Two of these hold a steering actuator behind a steel axle beam, 60 mm high. The actuator's two feet are 200 mm apart. Each has a level top face of 56 x 36 mm, which lies 15 mm above the beam's underside and is centred 45 mm behind its rear face, with two M10 threads 17 mm deep and 30 mm apart along the beam. The actuator pushes along the beam with up to 4.5 kN, on an axis 33 mm below the feet's tops, and weighs 8 kg. Tie rods take up the push at the ends of its rod, 640 mm apart and 16 mm below that axis; with the wheels straight they slant back by 25.5 degrees. It comes off downward for service. 360 pieces a year.

The foot hangs under a plain tab, so that the actuator drops away once its bolts are out. The tab is laser-cut from 10 mm S355 and welded to the beam's rear face.

Half the push, 2.25 kN on a 45 mm lever, bends the tab in its own plane. Over its 64 mm width that is only 15 MPa. The tie rods hold the rod 49 mm below the tabs, which adds a couple of 1.1 kN up and down at the two feet, and this bends the plate the weak way with 47 MPa at the weld. If one wheel takes the whole push, its tie rod's slant adds a side force of 2.15 kN. On the same 49 mm lever, shared by two tabs, this bends them by another 49 MPa, and it loads one tab lengthwise with 4.5 kN, or 7 MPa. Together that is 118 MPa, a third of the yield strength.

The tab reaches 20 mm past the bolt line and covers the foot. Its free corners are rounded to 12 mm, which leaves bare only the last 0.8 mm of the foot's own corners. The 11 mm holes let the M10 bolts find their threads after welding. With 25 mm bolts, 15 mm engage.

The model, in build123d:

```python
"""Anchor lug.

The origin lies on the underside, midway between the bolts; the beam is toward +y, and z points up.
RACK_Y is the bolt line's place from the middle of the beam, which is 120 deep.
"""

from build123d import *

BEAM = (120, 60, 8)
RACK_Y = -105
ANCHOR_T = 10
ANCHOR_BOLTS = (-15, 15)
CUT = Mode.SUBTRACT


def both_sides(*right):
    """Corners of the right half, followed by their mirror images."""
    return [*right, *[(-c[0], *c[1:]) for c in reversed(right)]]


class Outline(BaseSketchObject):
    """A closed outline through corners (x, y), or (x, y, radius) where they are rounded."""

    def __init__(self, *corners, mode=Mode.ADD):
        face = Face(Wire.make_polygon([c[:2] for c in corners]))
        for x, y, *radius in corners:
            if radius:
                face = face.fillet_2d(radius[0], [face.vertices().sort_by_distance((x, y, 0))[0]])
        super().__init__(face if face.normal_at().Z > 0 else -face, mode=mode)


with BuildPart() as part:
    with BuildSketch():
        Outline(*both_sides((32, -BEAM[0] / 2 - RACK_Y), (32, -20, 12)))
        with Locations(*[(x, 0) for x in ANCHOR_BOLTS]):
            Circle(5.5, mode=CUT)
    extrude(amount=ANCHOR_T)

result = part.part
```
